A sliding wall stays parallel because pinions at the two ends of each shaft roll along fixed plastic racks. Please design that pinion; one design serves all eight places in a rack, 80,000 a year.

The racks are module 1, 20 degrees, with tips 6.3 mm from the shaft's axis and teeth 2.25 mm deep. A roof lies 8.75 mm from the axis. The shaft is 4.9 mm in diameter. Over its last 10 mm it has two flats, 4.0 mm apart, in line at both ends; the pinion must push on by hand tool and hold both ends in phase. Lengthwise there are 12.9 mm between the rack's wall and the bearing face on the level shafts, and 13.6 to 14.0 mm between the rack's floor and the bearing face on the upright ones; these faces keep the pinion on. Some pinions enter their rack endwise. The rim carries 30 N. It runs dry at up to 80 °C.

Acetal runs dry against plastic racks and moulds to a fine tooth, so the pinion is one injection moulding. It has 14 teeth with a profile shift of 0.3. Without undercut, 14 teeth need a shift of at least (17 - 14) / 17 = 0.18. The tips then reach 8.3 mm, under the roof at 8.75.

The teeth are 8 mm wide and a 9 mm hub adds 4, so 12 mm fits the narrowest space, 12.9 mm. The tooth ends on the closed face are bevelled at 45 degrees to enter a rack endwise.

The blind socket is 10 mm deep. Its flats are 3.9 mm apart for a light press on the shaft's 4.0, and a 4.2 mm round relief leaves only four narrow lands of them to grip, which spares the hub. The socket's round sides, 4.86 mm across, press lightly on the shaft's 4.9 too. A tooth is centred in line with the flats. As 14 is even, a half turn on the shaft gives the same phase.

The part in CadQuery (millimetres):

```python
"""Pinion. The two flats of its socket key it to the shaft, in phase with the pinion at the other end."""

from math import acos, cos, pi, radians, sin, tan
import cadquery as cq

DRAFT, BOSS_DRAFT = 0.6, 1
PLAY = 0.2
TIGHT = 0.1
SNUG = 0.04
EDGE = 0.5
MODULE, PRESSURE = 1, radians(20)
TEETH = 14
SHIFT = 0.3
TOOTH_H, PITCH_R = 2.25 * MODULE, MODULE * TEETH / 2
FACE, HUB_D, HUB_L, SOCKET_FLOOR = 8, 9, 4, 2
SOCKET_L = FACE + HUB_L - SOCKET_FLOOR
SHAFT_D = 4.9
SHAFT_AF = 4


def tooth_lead():
    """The bevel that leads a pinion's teeth endwise into a rack."""
    return (
        cq.Workplane("XZ")
        .polyline([(PITCH_R, 0), (PITCH_R + TOOTH_H, 0), (PITCH_R + TOOTH_H, TOOTH_H)])
        .close()
        .revolve(360, (0, 0, 0), (0, 1, 0))
    )


base, root, tip = PITCH_R * cos(PRESSURE), PITCH_R + (SHIFT - 1.25) * MODULE, PITCH_R + (SHIFT + 1) * MODULE
lead = tooth_lead()


def flank(r, side):
    roll = acos(min(base / r, 1))
    angle = (pi / 2 + 2 * SHIFT * tan(PRESSURE)) / TEETH + tan(PRESSURE) - PRESSURE - tan(roll) + roll
    return r * cos(angle), side * r * sin(angle)


tooth = (
    cq.Workplane("XY")
    .moveTo(0, 0)
    .lineTo(*flank(base, 1))
    .threePointArc(flank((base + tip) / 2, 1), flank(tip, 1))
    .lineTo(*flank(tip, -1))
    .threePointArc(flank((base + tip) / 2, -1), flank(base, -1))
    .close()
    .extrude(FACE)
)

pinion = cq.Workplane("XY").circle(root).extrude(FACE, taper=BOSS_DRAFT)
for i in range(TEETH):
    pinion = pinion.union(tooth.rotate((0, 0, 0), (0, 0, 1), 90 + i * 360 / TEETH))
pinion = pinion.cut(lead)

hub = cq.Workplane("XY", origin=(0, 0, FACE)).circle(HUB_D / 2).extrude(HUB_L, taper=BOSS_DRAFT)
pinion = pinion.union(hub)

# Socket: four narrow lands grip the flats without straining the hub; above the seat it widens to lead the shaft in
for z, taper in ((SOCKET_FLOOR, 0), (FACE, -DRAFT)):
    plane = cq.Workplane("XY", origin=(0, 0, z))
    flats = plane.rect(SHAFT_AF - TIGHT, SHAFT_D).extrude(SOCKET_L, taper=taper, combine=False)
    relief = plane.circle((SHAFT_AF + PLAY) / 2).extrude(SOCKET_L, taper=taper, combine=False)
    socket = (
        plane.circle((SHAFT_D - SNUG) / 2)
        .extrude(SOCKET_L, taper=taper, combine=False)
        .intersect(flats)
        .union(relief)
    )
    pinion = pinion.cut(socket)

pinion = (
    pinion.faces(">Z")
    .workplane()
    .cskHole(SHAFT_AF - 2 * PLAY, SHAFT_D + 2 * EDGE, 82, depth=HUB_L)
)

result = pinion
```
